Design the arm that lets a robot's drive wheel rise 12 mm and fall 10 mm. With the wheel's axle as datum, it holds a 19 mm axle end with two flats 16 mm apart, level, and a clamp plate closes it from below with four M6 screws at 35 x 18 mm; it turns on two flanged bushes, 18 mm outside with 1 mm flanges, 230 mm behind and 3 mm up, in a fork 38.6 mm wide inside and closed 21 mm above the axle. A 40 mm spring seat with an M6 screw stands 25 mm above the axle, a 20 mm rubber stop meets that same level 56 mm behind, and a stop bolt presses on the tail 275 mm behind with up to 2,080 N; below the tail a castor, its axis 324 mm behind, sweeps its wheels through a 75 mm radius with their tops at axle height, and its plate and swivel head stand behind the tail, from 290 mm behind the axle on.

The worst bending comes at the pivot, when the bolt forces the tail down: 2,080 N × 45 mm = 94 N m. There the arm is 27 mm high and 36 mm wide, less the 18 mm bore, a section modulus of about 3,080 mm³, so it sees 30 MPa. That suits 6061-T6, milled as one profile from the side with the bore reamed in the same set-up.

The width follows from the fork: 36 mm plus two flanges leaves 0.6 mm of play. The front block rises to 25 mm for spring and stop, and the rest drops to 17 mm, which leaves 4 mm under the fork's back.

The axle lies in a slot 19.1 mm wide, open below. Its roof bears on the upper flat, and the arm's foot ends 0.5 mm short of the lower one, so the clamp presses on the axle and not on the arm. A cutter from the side can't leave the roof's two corners sharp, so they have a radius of 4 mm: 11.1 mm of the roof stays level, the axle's flat is 10.2 mm wide, and its round clears the corners by 0.2 mm. Behind the pivot the underside slopes up by 20 mm to let the castor swing beneath.

The model, in build123d:

```python
"""Swing arm."""

from build123d import *

AXLE_D = 20
SHANK_D = 19
AXLE_FLATS = 16
SLOT_R = 4  # the cutter's radius in the slot's roof corners; it clears the axle
ARM_W = 36
ARM_BLOCK = 28
ARM_TAIL = -286
BLOCK_UP, ARM_TOP, ARM_UNDER, TAIL_UNDER = 25, 17, -10, 10  # heights from the axle
ARM_STEPS, ARM_RISE = (-68, -78), -236  # where the outline turns
PIVOT_X = -230
PIVOT_UP = 3
BUSH_D = 18
CLAMP_PITCH = (35, 18)
SPRING_THREAD = 12
PITCH = {3: 0.5, 4: 0.7, 5: 0.8, 6: 1, 8: 1.25, 10: 1.5}
X = (1, 0, 0)
Y = (0, 1, 0)
MY = (0, -1, 0)
SIDES = (1, -1)


def grid(pitch, x=0, y=0):
    return [(x + i * pitch[0] / 2, y + j * pitch[1] / 2) for i in SIDES for j in SIDES]


def facing(origin, normal, across=None):
    return Plane(origin, x_dir=across or (Y if abs(normal[0]) > 0.5 else X), z_dir=normal)


def rounded(*corners):
    """A polygon of (x, y) or (x, y, radius)."""
    with BuildSketch() as sketch:
        Polygon(*[c[:2] for c in corners], align=None)
        for c in corners:
            if len(c) > 2:
                fillet(sketch.vertices().sort_by_distance((c[0], c[1], 0))[0], c[2])
    return sketch.sketch


def cut(plane, sketch, depth):
    extrude(plane * sketch, amount=depth, dir=-plane.z_dir, mode=Mode.SUBTRACT)


def holes(plane, spots, d, depth):
    with BuildSketch() as sketch:
        with Locations(*spots):
            Circle(d / 2)
    cut(plane, sketch.sketch, depth)


def blind_threads(plane, spots, m, depth):
    """Tapped to depth, drilled two pitches deeper."""
    holes(plane, spots, m, depth)
    holes(plane, spots, round(m - PITCH[m] + 0.01, 1), depth + 2 * PITCH[m])


ARM_FOOT = 0.5 - AXLE_FLATS / 2  # the clamp bears on the axle, half a millimetre off the arm
SLOT_HALF = (SHANK_D + 0.1) / 2

with BuildPart() as arm:
    extrude(rounded((ARM_BLOCK, ARM_FOOT), (ARM_BLOCK, BLOCK_UP, 3), (ARM_STEPS[0], BLOCK_UP, 5), (ARM_STEPS[1], ARM_TOP, 12), (ARM_TAIL, ARM_TOP, 3),
                    (ARM_TAIL, TAIL_UNDER, 3), (ARM_RISE, ARM_UNDER, 20), (ARM_STEPS[1], ARM_UNDER, 20), (ARM_STEPS[0], ARM_FOOT, 20)), amount=ARM_W / 2, both=True)
    extrude(rounded((-SLOT_HALF, -AXLE_D / 2), (SLOT_HALF, -AXLE_D / 2), (SLOT_HALF, AXLE_FLATS / 2, SLOT_R), (-SLOT_HALF, AXLE_FLATS / 2, SLOT_R)),
            amount=ARM_W / 2, both=True, mode=Mode.SUBTRACT)
    with Locations((PIVOT_X, PIVOT_UP, 0)):
        Hole(BUSH_D / 2)
    blind_threads(facing((0, ARM_FOOT, 0), MY), grid(CLAMP_PITCH), 6, 14)
    blind_threads(facing((0, BLOCK_UP, 0), Y), [(0, 0)], 6, SPRING_THREAD)

result = arm.part
```
